Roll control of a survey drone at 20 m/s needs a left aileron that swings 20 degrees each way and takes about 0.09 N m of air load at its hinge. With x from the aircraft's centre, y aft of the wing's leading edge and z up from the chord plane, it hangs on 3 mm hinge pins, 16 mm deep, at x = 565, 710 and 850 on the line y = 225, z = 6.5, in a bay from x = 530.5 to 883.5 whose front wall is at y = 224, and it continues the wing's section, about 21 mm thick at the hinge and ending at y = 292 inboard, thinner and ending near y = 270 at the outer end. A control horn at x = 636 passes through it with a tang 4 mm wide from y = 235 to 249 and seats from below with a 14 mm wide foot from y = 232 to 258, top at z = -3; 200 a year.

The surface must be light and is at most 21 mm thick, so I mould it solid in foam. It weighs only about 35 g, and hollowing it would save little.

It runs from x = 532 to 882, which leaves 1.5 mm at each end of the bay. The nose starts 1 mm behind the hinge line with a flat 4 mm high. Above and below that it slopes back at 24 degrees, so at 20 degrees of throw it still clears the wing's edge.

The trailing edge is 3.2 mm thick, since a sharp foam edge would tear.

The horn's tang passes through a slot of 4.2 × 14.2 mm and reaches the upper face, so the rod's force isn't left to glue on one skin. The pocket in the underside hardly seats its foot: the underside lies at z = -3.0 at the foot's front and rises to about -2.3 at its rear, so the cut at z = -3 takes off less than 0.1 mm and the foot touches only at its front. The wedge above it, up to 0.7 mm high, must be filled with thickened epoxy when the horn is glued in. The three hinge holes are 3.1 mm and are drilled aft from the hinge line after moulding, so that they line up.

CAD program (CadQuery, mm):

```python
"""Left aileron."""

import math
import cadquery as cq

WING = [(114, 0, 292, 38, 0), (560, 0, 292, 38, 0), (660, 1, 292, 38, 0), (760, 6, 288, 36, 0), (850, 15, 275, 33, 0),
        (920, 26, 263, 29, 0), (980, 42, 255, 25, 1), (1025, 65, 250, 20, 3), (1055, 94, 247, 15, 5),
        (1072, 126, 246, 11, 6), (1080, 170, 245, 6, 6)]
CAMBER = 0.04  # NACA four-digit section
TRAILING_EDGE = 3.2
GLUE = 0.1  # bond line
AILERON_X, AILERON_HINGE, AILERON_HINGES, AILERON_HORN_X = (532, 882), (225, 6.5), (565, 710, 850), 636
HINGE_D = 3
HINGE_LONG = 16
HINGE_GAP = 1


def faired(rows, count):
    """Rows at even steps, on curves that pass through the given ones and never overshoot them."""
    steps = [math.hypot(b[0] - a[0], max(abs(v - u) for u, v in zip(a[1:3], b[1:3]))) ** 0.7 for a, b in zip(rows, rows[1:])]
    rates = [[(v - u) / h for u, v in zip(a, b)] for a, b, h in zip(rows, rows[1:], steps)]
    slopes = [rates[0], *([2 * p * q / (p + q) if p * q > 0 else 0 for p, q in zip(a, b)] for a, b in zip(rates, rates[1:])), rates[-1]]
    out = []
    for i in range(count - 1):
        s, k = i * sum(steps) / (count - 1), 0
        while s > steps[k]:
            s, k = s - steps[k], k + 1
        t, h = s / steps[k], steps[k]
        out.append([(1 + 2 * t) * (1 - t) ** 2 * a + t * (1 - t) ** 2 * h * p + t * t * (3 - 2 * t) * b + t * t * (t - 1) * h * q
                    for a, b, p, q in zip(rows[k], rows[k + 1], slopes[k], slopes[k + 1])])
    return [*out, rows[-1]]


def ordinate(s, chord, thickness, camber, side, edge=TRAILING_EDGE):
    """Height of an aerofoil's upper (1) or lower (-1) face at the share s of its chord."""
    mean = camber * chord * (s * (0.8 - s) / 0.16 if s < 0.4 else (1 - s) * (s + 0.2) / 0.36)
    half = 5 * thickness * (0.2969 * math.sqrt(s) - 0.126 * s - 0.3516 * s ** 2 + 0.2843 * s ** 3 - 0.1036 * s ** 4)
    return mean + side * (half + edge * s / 2)


def aerofoil(x, lead, trail, thickness, rise, camber=0.0):
    chord = trail - lead
    shares = [(1 - math.cos(k * math.pi / 20), -1 if k > 0 else 1) for k in range(-10, 11)]
    points = [cq.Vector(x, lead + s * chord, rise + ordinate(s, chord, thickness, camber, side)) for s, side in shares]
    return cq.Wire.assembleEdges([
        cq.Edge.makeSpline(points, parameters=list(range(21))),
        cq.Edge.makeLine(points[-1], points[0]),
    ])


def wing_skin():
    return cq.Workplane(obj=cq.Solid.makeLoft([aerofoil(*row, CAMBER) for row in faired(WING, 30)]))


def bevelled_nose(hinge, bevel=24):
    """The section behind a hinge line that a control surface keeps."""
    y, z = hinge[0] + HINGE_GAP, hinge[1]
    back = y + 28 * math.tan(math.radians(bevel))
    return [(y, z + 2), (y, z - 2), (back, z - 30), (y + 90, z - 30), (y + 90, z + 30), (back, z + 30)]


HORN_TANG, HORN_FOOT, HORN_SEAT_Z = (235, 249), (232, 258), -3


def aileron_moulding():
    envelope = (
        cq.Workplane("YZ", origin=(AILERON_X[0], 0, 0))
        .polyline(bevelled_nose(AILERON_HINGE))
        .close()
        .extrude(AILERON_X[1] - AILERON_X[0])
    )
    tang_slot = (
        cq.Workplane("XY", origin=(AILERON_HORN_X, sum(HORN_TANG) / 2, 0))
        .box(4.2, HORN_TANG[1] - HORN_TANG[0] + 2 * GLUE, 60)
    )
    foot_seat = (
        cq.Workplane("XY", origin=(AILERON_HORN_X, AILERON_HINGE[0], -20))
        .box(14.4, HORN_FOOT[1] + 0.2 - AILERON_HINGE[0], HORN_SEAT_Z + 20, centered=(True, False, False))
    )
    return wing_skin().intersect(envelope).cut(tang_slot).cut(foot_seat)


def make_left_aileron():
    # Drilled from the hinge line aft
    hinge_holes = (
        cq.Workplane("XZ", origin=(0, AILERON_HINGE[0], 0))
        .pushPoints([(x, AILERON_HINGE[1]) for x in AILERON_HINGES])
        .circle((HINGE_D + GLUE) / 2)
        .extrude(-(HINGE_LONG + 1))
    )
    return aileron_moulding().cut(hinge_holes)


result = make_left_aileron()
```
